This part holds the lens that gathers the light in a spectrophotometer's lamp house, limits the beam there to 4 mm and closes the house against dust; 1,000 a year are needed. It enters a 19 mm bore of an aluminium casting from the lamp side, up to a shoulder, and the lens's flat face must lie in the shoulder's plane, on the bore's axis, toward the arc 22.3 mm away; behind the shoulder the bore is 20.7 mm, and the bulb starts at 8.3 mm. The lens (12.7 mm across, 2 mm thick at the edge, 3.9 mm in the middle) and its SM05 ring (13.6 mm thread, 0.635 mm pitch, 1.7 mm thick) must come out toward the sample for cleaning, with the casting at up to about 80 °C in use.

The lens must sit on the bore's axis and level with the shoulder, so its seat, the stop and the outside are turned from C360 brass in one chucking. The lens's ledge lies in the same plane as the flange face that meets the shoulder, so no thickness of this part alters the focal distance. The outside is 19.04 mm for a press fit. Brass grows nearly as aluminium does: from 20 to 80 °C the fit loses about 0.0000025 x 19 mm x 60 = 0.003 mm. The flange, 20.4 mm across and 2 mm thick, clears the 20.7 mm bore. Toward the sample, a 12.9 mm seat leaves 0.1 mm round the lens, and 3.5 mm of thread takes the ring, so the lens comes out while the cell stays. The 4 mm stop is set back 0.5 mm, so the glass touches only its ledge, 0.95 mm wide.

The part in CadQuery (millimetres):

```python
"""Lens cell. Pressed into the frame up to its flange; the lens comes out toward the sample."""

import cadquery as cq

beam_bore = 19
lens_seat = 12.9
lens_clear = 11
sm05 = 13.6
cell_nose, cell_flange, cell_flange_d, cell_press = 5, 2, 20.4, 0.04
beam_stop, stop_recess = 4, 0.5  # the hole that limits the beam, and how far it is set back from the lens's flat face
thread_l = 3.5


def lens_mouth(nose):
    """From a mount's nose in to the ledge on which the lens lies."""
    return [(sm05 / 2, nose), (sm05 / 2, nose - thread_l), (lens_seat / 2, nose - thread_l), (lens_seat / 2, 0), (lens_clear / 2, 0)]


r, flange = (beam_bore + cell_press) / 2, cell_flange_d / 2

result = (
    cq.Workplane("XZ")
    .polyline([
        *lens_mouth(cell_nose), (lens_clear / 2, -stop_recess), (beam_stop / 2, -stop_recess), (beam_stop / 2, -cell_flange),
        (flange, -cell_flange), (flange, 0), (r, 0), (r, cell_nose - 0.8), (r - 0.4, cell_nose),
    ])
    .close()
    .revolve(360, (0, 0, 0), (0, 1, 0))
)
```
